At the front of a brush head, a rail ties the two ends together and holds the front edge of the roller's sheet hood.

Take its middle as the datum. End plugs are welded on at ±498 mm; their spigots are 26.8 mm thick and 6 mm long, and their collars 30 mm across. The hood is held by three M6 bolts at 0 and ±469, which pass right through the rail towards the roller. A sleeve of 10 mm outside diameter round each bolt enters from the hood's side and stops against the far wall.

If the machine drives into a parapet, both tracks at peak press with 785 N, spread along the rail. It is always wet. 150 a year.

The plugs suggest the section: round tube, 30 mm outside and 27 mm inside, sawn to 996 mm. No water runs through this rail, so a 1.5 mm wall only has to carry bending.

Against a parapet, 785 N spread over 996 mm gives 785 × 996 / 8 = 98 Nm in the middle. The plain tube would see 107 MPa. The middle bolt's holes lie nearly in line with the push, where the stress is highest, and raise it to about 180 MPa. Stainless 304 yields at 205, so this is the weak spot and the margin is small.

For that reason the holes stay as small as they can. Each bolt has a 6.6 mm hole in the outer wall and a 10.2 mm hole only in the wall facing the hood, where the sleeve enters.

Sawing and drilling are all it takes. Stainless welds to the plugs and needs no coating.

The part in FreeCAD (millimetres):

```python
"""Front rail."""

import FreeCAD as App
import Part
from FreeCAD import Vector

CLEAR = {3: 3.2, 4: 4.5, 5: 5.5, 6: 6.6, 8: 9}
CRUSH_D = 10
PIPE_D = 30
FRONT_WALL = 1.5
PLUG_COLLAR = 10
END_X = 508
PIPE_L = 2 * (END_X - PLUG_COLLAR)
HOOD_SCREW_XS = (-469, 0, 469)
CRUSH_HOLE = CRUSH_D + 0.2


def make_pipe(wall, length):
    start = Vector(-length / 2, 0, 0)
    axis = Vector(1, 0, 0)
    outer = Part.makeCylinder(PIPE_D / 2, length, start, axis)
    inner = Part.makeCylinder(PIPE_D / 2 - wall, length, start, axis)
    pipe = outer.cut(inner)
    # Turn the seam to the side, clear of the screw holes
    pipe.rotate(Vector(0, 0, 0), axis, -90)
    return pipe


def make_front_rail():
    rail = make_pipe(FRONT_WALL, PIPE_L)
    holes = []
    for x in HOOD_SCREW_XS:
        holes.append(Part.makeCylinder(CLEAR[6] / 2, PIPE_D, Vector(x, 0, 0)))
        holes.append(Part.makeCylinder(CRUSH_HOLE / 2, PIPE_D, Vector(x, 0, -PIPE_D)))
    return rail.cut(holes)


result = make_front_rail()
Part.show(result)
```
